- Keeps a raised car wheel up if the dolly's oil pressure is lost. Put in and drawn by hand.
- Crosswise: through an outer square tube, 50.8 mm wide with 12.5 mm holes, and an inner one, 41.3 mm wide with 14 mm holes. The inner tube pushes along the tubes with up to 4 kN.
- Upright, for storage or the highest lifts: through a 12.5 mm hole in the inner tube's top and into a 9.8 mm hole in its floor. It then stands behind the outer tube and catches the end of that tube's top wall, just above the inner tube. It must stay there by its own weight.
- Crosswise it must not creep out. A bought sprung ball unit, 6 mm across and 7 mm long, may be used.
- It hangs on a chain with a 2 mm wire ring.
- The tyre is close to the far side: at most 16 mm may stand out there.
- Damp and salt; 3,000 a year.

At 12 mm the pin slips through 12.5 mm holes. Crosswise, the 4 kN is shared by two shear planes, 18 MPa, and the 4.8 mm between the middles of the tubes' walls adds about 56 MPa of bending. Upright, the outer tube bears on the pin at its top wall only, so there is one shear plane, and the full 4 kN would give twice as much: 35 MPa of shear and about 112 MPa of bending. C45 carries this easily.

A 17 mm collar stops the pin on the outer tube. The 58 mm shank under it passes the far wall by 7.2 mm. That is room for the ball unit, whose reamed hole lies across the shank 4 mm from its end, just outside the wall and so, crosswise, clear of the loaded sections. Upright, it lies inside the inner tube, 7 mm above the floor. The floor hole then holds the nose with about 0.54 kN (4 kN x 4.8 / 35), which bends the pin by 3.8 Nm at the ball unit's hole. Even if that hole went right through, 49 mm3 of section modulus would be left, and the stress would be about 80 MPa, which C45 carries too.

The nose tapers over 7 mm from 12 to 7 mm. It finds the holes when they are slightly out of line, and when the pin is upright it drops into the 9.8 mm floor hole and stands there. In all, 14 mm shows on the tyre's side.

Above the collar, a 9 mm stub with a 4.5 mm hole takes the chain's ring. The pin is turned from bar, drilled in a jig and zinc-plated.

The part in OpenSCAD (millimetres):

```openscad
// Lock pin.

$fn = 96;

LOCK_D = 12;
LOCK_L = 58;
LOCK_TIP_D = 7;
LOCK_TIP_L = 7;
DETENT_D = 6;
DETENT_L = 7;
DETENT_SINK = 0.6;
DETENT_AT = 4;
COLLAR_D = 17;
COLLAR_T = 3;
LOCK_EYE_D = 9;
LOCK_EYE_L = 10;
LOCK_EYE_HOLE = 4.5;
LOCK_EYE_CHAMFER = 1;
EYE_Z = LOCK_L + COLLAR_T + LOCK_EYE_L / 2;
POINT = tan(31) / 2;  // a drill point's length, in diameters

seat_depth = DETENT_SINK + DETENT_L + 0.6;
eps = 0.01;

module pin() {
    top = LOCK_L + COLLAR_T + LOCK_EYE_L;
    rotate_extrude()
        polygon([
            [0, -LOCK_TIP_L],
            [LOCK_TIP_D / 2, -LOCK_TIP_L],
            [LOCK_D / 2, 0],
            [LOCK_D / 2, LOCK_L],
            [COLLAR_D / 2, LOCK_L],
            [COLLAR_D / 2, LOCK_L + COLLAR_T],
            [LOCK_EYE_D / 2, LOCK_L + COLLAR_T],
            [LOCK_EYE_D / 2, top - LOCK_EYE_CHAMFER],
            [LOCK_EYE_D / 2 - LOCK_EYE_CHAMFER, top],
            [0, top]
        ]);
}

module lock_eye() {
    translate([0, 0, EYE_Z])
        rotate([90, 0, 0])
            cylinder(d = LOCK_EYE_HOLE, h = 2 * LOCK_EYE_D, center = true);
}

module detent_seat() {
    translate([0, -LOCK_D / 2, DETENT_AT])
        rotate([-90, 0, 0])
            rotate_extrude()
                polygon([
                    [0, -eps],
                    [DETENT_D / 2, -eps],
                    [DETENT_D / 2, seat_depth],
                    [0, seat_depth + DETENT_D * POINT]
                ]);
}

difference() {
    pin();
    lock_eye();
    detent_seat();
}
```
